In a non-locking pocket knife, one spring along the handle's back holds the blade shut, half open and open. Sizes are in mm from the handle's front corner on the blade's side, x to the butt, y to the back.

- Two 2.4 wires hold it, at (60, 17.4) and (86, 16.4).
- Back flush with the side plates: (0, 14.3), (30, 16.9), (60, 20.5), (81, 21.4), then radius 10.5 about (81, 10.9).
- The blade turns about (4.5, 6.3). At each rest its tang bears 4.6 from there, on a line rising 3.5° to the butt, and needs 70 to 100 N. Between rests it lifts the spring 1.35.
- Open, a step leaning 5° strikes the front end with 730 N. Shut, a stop bears at x = 17.5, with up to 310 N.
- Keep clear of the shut edge: (21, 10.0), (41, 8.6), (59, 7.4).
- Sets the slot for a 2.75 tang with 0.05 play.
- 40,000 openings; sweat; 300 a year.

Stainless steel 420, tempered to about 46 HRC, resists sweat and keeps its spring. The profile is laser cut, and the thickness is ground to 2.8 mm to set the tang's play.

The arm uses all the length ahead of the centre hole, 60 mm, to keep stress down. It is cut curved inward by 1.4 mm. At the tang this is 1.23 mm. Play at the 2.45 mm holes takes 0.13 to 0.26 mm of that, and at an estimated 85 N/mm there the rest gives about 80 to 95 N. The lift of 1.35 mm adds 115 N.

The arm deepens from 3.7 mm at the tip to 4.7 mm at x = 40 and 6.2 mm round the centre hole. At the estimated 210 N peak the stress at x = 40 is 210 × 35.5 / (2.8 × 4.7² / 6) = 720 MPa.

The first 20 mm of the inner face is straight, for tang and stop. The front end leans 5° to match the step, so it can drop past it. The tail curls round the butt and narrows to 2 mm.

The model, in CadQuery:

```python
"""Back spring."""

from math import cos, degrees, radians, sin, tan
import cadquery as cq

BUTT_X, BUTT_Y, BUTT_R = 81, 10.9, 10.5
FRONT_W = 14.3
BACK = [(0, FRONT_W), (30, 16.9), (60, 20.5), (BUTT_X, BUTT_Y + BUTT_R)]
SPRING_T = 2.8
FIT = 0.05  # of the drawn wire in every metal piece
PIVOT = (4.5, 6.3)
CENTRE = (60, 17.4)
REAR = (86, 16.4)
PIN_D = 2.4  # centre and rear pins
SLOPE = 3.5  # the spring's inner face where tang and kick bear on it
TANG = 4.6
SET = 1.4  # the arm is cut curved in by this much; less the pins' play, about 1 of preload at the tang, or 85 N
SET_ANGLE = degrees(SET / CENTRE[0])
END_ANGLE = 5  # the tang's step and the spring's end are cut to match, so that the end drops past the step
PAD, NOSE_R = 20, 0.3  # the ground length of the inner face, and its front corner
INSIDE = [(40, 13.4), (60, 14.3), (76, 14.6), (84, 12.5)]  # the slim arm, the swelling at the centre pin, the tail
TAIL_END, TAIL_W = -12, 2  # the spring round the butt: end angle and width


def polar(r, angle):
    return cq.Vector(r * cos(radians(angle)), r * sin(radians(angle)))


def long_edge(points):
    """A long edge of the handle, tangent to the butt."""
    points = [cq.Vector(p) for p in points]
    first = (points[1] - points[0]).normalized()
    return cq.Edge.makeSpline(points, tangents=[first, cq.Vector(1, 0)], scale=False)


def free(point):
    """Where a point of the fitted spring lies as it is cut, with both holes on their pins and no tang to bend it."""
    point, pin = cq.Vector(point), cq.Vector(CENTRE)
    turn = radians(SET_ANGLE * (1 - point.x / REAR[0]))
    arm = point - pin
    return pin + cq.Vector(arm.x * cos(turn) - arm.y * sin(turn), arm.x * sin(turn) + arm.y * cos(turn))


def inner_face(x):
    """A point of the spring's ground inner face, which tang and kick bear on."""
    return cq.Vector(x, PIVOT[1] + TANG / cos(radians(SLOPE)) + (x - PIVOT[0]) * tan(radians(SLOPE)))


NOSE, PAD_END = (free(inner_face(x)) for x in ((FRONT_W - inner_face(0).y) * tan(radians(END_ANGLE)), PAD))


def spring_profile():
    butt = cq.Vector(BUTT_X, BUTT_Y)
    rim = [free(p) for p in (BACK[-1], butt + polar(BUTT_R, 45), butt + polar(BUTT_R, TAIL_END))]
    edge = long_edge(BACK)
    back = [free(edge.positionAt(k / 12)) for k in range(13)]
    inside = [free(p) for p in INSIDE] + [rim[-1] - cq.Vector(TAIL_W, 0)]
    return (
        cq.Workplane("XY")
        .moveTo(NOSE.x, NOSE.y)
        .lineTo(PAD_END.x, PAD_END.y)
        .spline(inside, tangents=[(PAD_END - NOSE).normalized(), polar(1, -45)], includeCurrent=True)
        .lineTo(rim[-1].x, rim[-1].y)
        .threePointArc(rim[1], rim[0])
        .spline(back[-2::-1], includeCurrent=True)
        .close()
    )


pin_holes = (
    cq.Workplane("XY")
    .pushPoints([CENTRE, REAR])
    .circle((PIN_D + FIT) / 2)
    .extrude(SPRING_T, both=True)
)

result = (
    spring_profile()
    .extrude(SPRING_T / 2, both=True)
    .edges(cq.selectors.NearestToPointSelector((NOSE.x, NOSE.y, 0)))
    .fillet(NOSE_R)
    .cut(pin_holes)
)
```
